Each chiller has two ball valves, one for its coolant outlet and one for its drain. A short connector joins each valve to a fixed socket on the machine.

- Both neighbours have G1/2 female threads: 20.955 mm, 14 threads an inch. The socket's is 16.5 mm deep, the valve's 17.
- The joints are sealed with PTFE tape, without a gasket or a flat sealing face, and must tighten before anything bottoms.
- Socket mouth and valve mouth end up 18 mm apart, and a spanner has to fit between them.
- The valve's ball has a 13 mm bore, which the connector should not narrow.
- The valve's lever is pushed sideways with 22 N, up to 115 mm from the socket's mouth.
- It carries glycol-water or ethanol at -30 to 35 °C and up to 0.6 bar.

The yearly quantity is 1,000.

Tape seals only if the threads wedge, so both ends carry R1/2 taper threads, 1 in 16, which tighten in the parallel G1/2 sockets. They reach the nominal 20.955 mm at 8.2 mm from the tip. About a turn and a half past hand-tight, each end is 11 mm in, well short of the bottom of either thread.

Between them is a hexagon, 24 mm across flats and 8 mm high. It stands 5 mm off each mouth, which makes up the 18 mm and shows that the thread, not the shoulder, has stopped the turning.

The part is turned from stainless steel 304, which the coolant does not attack. Its bore is 13 mm, equal to the valve's. Beside the hexagon each thread runs out into a groove 3 mm wide and 18 mm across, below the thread's root. That is the weakest section, with 2.5 mm of wall: the lever's push gives 22 x 113 / 417 mm³ = 6 MPa.

The model, in CadQuery:

```python
"""Nipple."""

import math

import cadquery as cq

G_HALF = 20.955
G_LENGTH = 16
RELIEF_D = 18
RELIEF_W = 3
TAPER = 1 / 16
GAUGE_LENGTH = 8.2
HEX = 24
HEX_H = 8
NIPPLE_BORE = 13


def turned(*profile):
    """A solid of revolution about z from (diameter, z) corners."""
    return (
        cq.Workplane("XZ")
        .polyline([(d / 2, z) for d, z in profile])
        .close()
        .revolve(360, (0, 0, 0), (0, 1, 0))
    )


def hexagon(flats, z0, z1):
    return (
        cq.Workplane("XY")
        .workplane(offset=z0)
        .polygon(6, flats / math.cos(math.pi / 6))
        .extrude(z1 - z0)
    )


MALE_END = [
    (RELIEF_D, G_LENGTH),
    *[(G_HALF + (G_LENGTH - GAUGE_LENGTH - z) * TAPER, z) for z in (G_LENGTH - 1.2, RELIEF_W)],
    (RELIEF_D, RELIEF_W),
    (RELIEF_D, 0),
]

chamfer = [(HEX, 0), (HEX + 5, -1.5)]
half = MALE_END + chamfer
profile = [(d, -z) for d, z in half] + [(d, HEX_H + z) for d, z in reversed(half)]
z0, z1 = profile[0][1], profile[-1][1]

result = turned((NIPPLE_BORE, z0), *profile, (NIPPLE_BORE, z1)).intersect(hexagon(HEX, z0, z1))
```
